After assembly, a turbopump rotor for 60,000 rpm is trimmed near its middle by M2 set screws up to 6 mm long, and this ring carries them. It sits on a 15.05 mm steel shaft seat between the 29 mm hub of a blade disc, taken as zero, and a shoulder at 7 mm where the shaft steps up to only 16 mm. A straight 0.9 mm key must reach the screws from the side through a port that is clear from 4 mm onwards; the ring works at 1e-4 mbar and up to an estimated 90 °C, must never loosen, and is needed 600 times a year.

The key decides where the screws go. Eight radial M2 holes stand 5 mm from the disc end, so the key passes the port's edge at 4 mm; at mid-length, 3.5 mm, that edge would cover them. The holes run through to the bore, and the screws bottom on the shaft. With a 29 mm outside diameter the wall is 7 mm, enough to sink a 6 mm screw.

The ring is turned from 7075-T6 and shrunk on with 0.03 mm of interference. At nominal sizes this stresses the bore by at most 0.03 / 15 × 71 GPa = 142 MPa. The radial holes can triple that locally to 426 MPa, still under the alloy's roughly 500 MPa.

Edges are broken by only 0.2 mm. The shaft's shoulder is less than 0.5 mm high, and a 0.5 mm chamfer in the bore would leave the ring nothing to stand against.

CAD program (CadQuery, mm):

```python
"""Balance ring."""

import cadquery as cq

SHRINK = 0.05
LIGHT_FIT = 0.03
HUB_D = 29
SHAFT_D = 16
LOW_SEAT = 15
TRIM_D = 2
BALANCE_L, BALANCE_Z, BALANCE_HOLES, BALANCE_BORE = 7, 5, 8, LOW_SEAT + SHRINK - LIGHT_FIT


def ring(d, bore, length, bevel):
    return (
        cq.Workplane("XY")
        .circle(d / 2)
        .circle(bore / 2)
        .extrude(length)
        .edges("%CIRCLE")
        .chamfer(bevel)
    )


hole = cq.Workplane("YZ").circle(TRIM_D / 2).extrude(SHAFT_D / 2, both=True).val()
holes = (
    cq.Workplane("XY", origin=(0, 0, BALANCE_Z))
    .polarArray(HUB_D / 2, 0, 360, BALANCE_HOLES)
    .eachpoint(lambda loc: hole.moved(loc), useLocalCoordinates=True)
)

collar = ring(HUB_D, BALANCE_BORE, BALANCE_L, 0.2).cut(holes)

result = collar
```
